Shaft for a direct-drive stepper motor. Positions are from the mounting face, rearward positive.

- Output: 19 h6, starting at −56, with a 6 x 6 x 45 parallel key centred at −29.5. A pulley there pulls 220 N sideways; torque is 20 N m. A hub must stop before the motor's pilot at −4.
- Front bearing: 20 bore, 4 to 18. A retaining ring for a 20 mm shaft, 1.2 thick, sits against its front face.
- Rear bearing: 17 bore, 188 to 200.
- Rotor: steel sheets welded into eight packs 15.5 long, four ring magnets and four spacers, each 3 thick, slid on from the rear with a spacer last, starting at 26.5 and 148 long, give or take 2.6. Sheets have a 25 mm bore and a driving tab 4.92 wide and 1.5 high. The magnets are axially magnetised. Magnets and spacers have a 25.2 mm bore.
- An M24 x 1.5 nut, 8 high, clamps the rotor.

Rotor teeth run with a 0.15 mm gap and are ground on this shaft. 10,000 a year.

The shaft runs through the magnets, and a magnetic steel would short them. I take stainless 303, turned from bar, with the fits ground between centres so that journals and rotor teeth share one axis.

Diameters fall both ways from a 30 mm collar, against which the nut clamps the rotor. The seat is 24.94 mm. A 5 mm slot, 1.8 mm deep, takes the tabs. It runs out through the thread at the rear, because the tabs have to pass there.

A grinding wheel can't leave a sharp corner between seat and collar. Even a 0.2 mm radius there would hold the first sheet off the collar, as its bore has only 0.03 mm of play all round. So the seat has an undercut against the collar, 2 mm wide and 0.3 mm deep, in which the wheel runs out. It is turned with a nose radius of at most 0.2 mm, which stays 0.1 mm below the seat. The first pack still has 13.5 mm of seat under it.

The thread relief ends 3 mm ahead of the nut's nominal place and the thread goes on 4 mm behind it, which covers the stack's 2.6 mm scatter.

In front, a step to 19.95 mm at −5 stops a hub 1 mm clear of the pilot. The keyseat is 3.5 mm deep. On the 15.5 mm circle left under it, 20 N m gives 27 MPa, which is low for this steel.

The model, in CadQuery:

```python
"""Shaft. Non-magnetic, so that it doesn't short the magnets. Keyseat and tab slot face +X."""

from math import radians, tan
import cadquery as cq

PILOT_H = 4
LEAD_IN = 0.5
FRONT_L = 21
FRONT_BEARING = (20, 47, 14, 28.6)  # 6204-2RS
REAR_BEARING = (17, 40, 12, 24.4)  # 6203-2RS
FRONT_BEARING_AT, REAR_BEARING_AT = 4, 188
CLIP_AT = FRONT_BEARING_AT + FRONT_BEARING[2]
RETAINER_GROOVE_D = 19
RETAINER_GROOVE_W = 1.3
RETAINER_GROOVE_AT = FRONT_BEARING_AT - RETAINER_GROOVE_W
REGISTER_L = 5.5
STACK_AT = FRONT_L + REGISTER_L
ROTOR_BORE = 25
TAB_W = 5
SECTIONS = 4
PACK_L = 15.5
MAGNET_T = 3
SPACER_T = 3
SECTION_L = 2 * PACK_L + MAGNET_T + SPACER_T
NUT_THREAD = 24
NUT_AT = STACK_AT + SECTIONS * SECTION_L
SHAFT_D = 19
KEY_W = 6
SHAFT_L, END_CHAMFER = 56, 1
STEP_D, STEP_AT = 19.95, -PILOT_H - 1  # stops a hub clear of the pilot, and guides the bearing on
KEY_L, KEYSEAT_H, KEY_AT = 45, 3.5, -29.5  # DIN 6885 A
BEARING_PRESS = 0.01
KEY_PRESS = 0.02
SEAT_PLAY = 0.06
KEYSEAT_L, KEYSEAT_W = KEY_L + 0.2, KEY_W - KEY_PRESS
SHOULDER_D, COLLAR_D, COLLAR_L = 26, 30, 4
RELIEF_D, RELIEF_W, RELIEF_AT = 21.7, 3, NUT_AT - 6
UNDERCUT_W, UNDERCUT_H = 2, 0.3  # the wheel runs out here; nose radius 0.2 at most, to clear the first sheet
TAB_SLOT_H, CENTRE_D = 1.8, 4
SHAFT_END_AT = REAR_BEARING_AT + REAR_BEARING[2]


def shaft_front(stock=0.0):
    """(r, z) from the output end to the collar; stock lies on the diameters that are ground."""
    end, journal = SHAFT_D / 2 + stock, (FRONT_BEARING[0] + BEARING_PRESS) / 2 + stock
    step, shoulder, collar = STEP_D / 2 + stock, CLIP_AT, STACK_AT - COLLAR_L
    return [(SHAFT_D / 2 - END_CHAMFER, -SHAFT_L), (end, END_CHAMFER - SHAFT_L), (end, STEP_AT),
            (step, STEP_AT), (step, RETAINER_GROOVE_AT), (journal, FRONT_BEARING_AT),
            (journal, shoulder), (SHOULDER_D / 2, shoulder), (SHOULDER_D / 2 + 1.5, collar), (COLLAR_D / 2, collar + LEAD_IN)]


def shaft_rear(stock=0.0):
    """(r, z) from the rear end to the collar."""
    journal, seat = (REAR_BEARING[0] + BEARING_PRESS) / 2 + stock, (ROTOR_BORE - SEAT_PLAY) / 2 + stock
    thread, root = NUT_THREAD / 2, RELIEF_D / 2
    undercut = (ROTOR_BORE - SEAT_PLAY) / 2 - UNDERCUT_H
    return [(REAR_BEARING[0] / 2 - LEAD_IN, SHAFT_END_AT), (journal, SHAFT_END_AT - 1), (journal, REAR_BEARING_AT),
            (root, REAR_BEARING_AT), (thread, REAR_BEARING_AT - (thread - root)), (thread, RELIEF_AT),
            (seat, RELIEF_AT - (seat - thread)), (seat, STACK_AT + UNDERCUT_W),
            (undercut, STACK_AT + UNDERCUT_W), (undercut, STACK_AT), (COLLAR_D / 2, STACK_AT)]


centre_h = CENTRE_D / 2 / tan(radians(30))
shaft = (
    cq.Workplane("XZ")
    .polyline([
        (0, centre_h - SHAFT_L), (CENTRE_D / 2, -SHAFT_L), *shaft_front(),
        *reversed(shaft_rear()), (CENTRE_D / 2, SHAFT_END_AT), (0, SHAFT_END_AT - centre_h),
    ])
    .close()
    .revolve(360, (0, 0, 0), (0, 1, 0))
)

# Circlip groove and thread relief
for start, root, width in ((RETAINER_GROOVE_AT, RETAINER_GROOVE_D, RETAINER_GROOVE_W), (RELIEF_AT, RELIEF_D, RELIEF_W)):
    shaft = shaft.cut(
        cq.Workplane("XY").workplane(offset=start)
        .circle(COLLAR_D / 2).circle(root / 2).extrude(width)
    )

# Keyseat to DIN 6885, 6 P9
shaft = shaft.cut(
    cq.Workplane("YZ").workplane(offset=SHAFT_D / 2 - KEYSEAT_H)
    .center(0, KEY_AT)
    .slot2D(KEYSEAT_L, KEYSEAT_W, 90).extrude(KEY_W)
)

# Slot for the laminations' tabs, open to the rear
shaft = shaft.cut(
    cq.Workplane("YZ").workplane(offset=ROTOR_BORE / 2 - TAB_SLOT_H)
    .center(0, (STACK_AT + SHAFT_END_AT) / 2)
    .slot2D(SHAFT_END_AT - STACK_AT + TAB_W, TAB_W, 90).extrude(KEY_W)
)

result = shaft
```
